On a clamp-on leash arm, this piece spreads the arm's tilting load over the tabletop. It sits on a flat 2 mm steel sole, which will be cut to suit your outline, and both are welded round the arm's upright, a 35 mm square steel tube.

Take the upright's axis as datum, with the table in front. The clamp screw pulls the arm down against the table with up to 3.3 kN, 63 mm in front. A dog on the leash adds 250 N downward at up to 321 mm in front. The combined force must land well within the footprint, and the piece must not yield where it meets the upright.

Hands, paws and wet cloths pass over it all day, so there must be no sharp edges or open pockets on top. We build 3,000 arms a year.

The combined force lands (3,300 × 63 + 250 × 321) / 3,550 = 81 mm in front of the axis. The shoe reaches 124 mm and fans out to as much as 132 mm wide, so the load stays inside it and spreads over the board.

Behind the fan it narrows to a 48 mm neck round the upright. A flat plate would be weak in bending here. A shell 18 mm high, closed by the sole, makes a box 48 × 20 × 2 mm with about 1,600 mm³. At the upright's face it carries 226 N m, or 141 MPa, against about 200 for drawing steel.

DC01 in 2 mm is drawn from a laser-cut blank, which saves a blanking die at 3,000 a year. Drawing asks for generous radii: 5 mm round the top edge, 9 mm at the front and rear corners, and 16 mm at the shoulders and in the hollows. The 35.6 mm opening for the upright is pierced last, so that drawing cannot distort it.

The part in CadQuery (millimetres):

```python
"""Shoe."""

from math import cos, radians, sin
import cadquery as cq

SLEEVE = (35, 2, 4)
TUBE_PLAY, OPENING_R = 0.6, 3  # in the openings that take stock tube; the welds fill it
SHOE_T = 2
SHOE_H = 18
SHOE_EDGE = 5
SHOE_BACK, SHOE_NECK, SHOE_WAIST, SHOE_SHOULDER, SHOE_WING, SHOE_NOSE = 24, 24, -36, (-50, 58), (-104, 67), -124
SHOE_R, SHOE_COVE = 9, 16


def polar(length, angle):
    return (length * cos(radians(angle)), length * sin(radians(angle)))


def opening(tube, loose_side):
    """The tube lies against one side of it, and all the play is on the other."""
    side = tube[0] + TUBE_PLAY
    return (
        cq.Workplane("XY")
        .center(*polar(TUBE_PLAY / 2, loose_side))
        .rect(side, side)
        .extrude(SHOE_H)
        .edges("|Z")
        .fillet(OPENING_R)
    )


def shoe_form():
    """A fan in front of the sleeve's axis, and a neck round it."""
    half = [SHOE_WING, SHOE_SHOULDER, (SHOE_WAIST, SHOE_NECK), (SHOE_BACK, SHOE_NECK)]
    points = half + [(x, -y) for x, y in half[::-1]]
    return (
        cq.Workplane("XY")
        .polyline(points)
        .threePointArc((SHOE_NOSE, 0), points[0])
        .close()
        .extrude(SHOE_H)
        # shoulders and waist
        .edges("|Z")
        .filter(lambda e: SHOE_SHOULDER[0] - 1 < e.Center().x < SHOE_WAIST + 1)
        .fillet(SHOE_COVE)
        # wings and back
        .edges("|Z")
        .filter(lambda e: e.Center().x < SHOE_WING[0] + 1 or e.Center().x > SHOE_BACK - 1)
        .fillet(SHOE_R)
        .faces(">Z")
        .edges()
        .fillet(SHOE_EDGE)
    )


shoe = shoe_form().faces("<Z").shell(-SHOE_T).cut(opening(SLEEVE, 0))

result = shoe
```
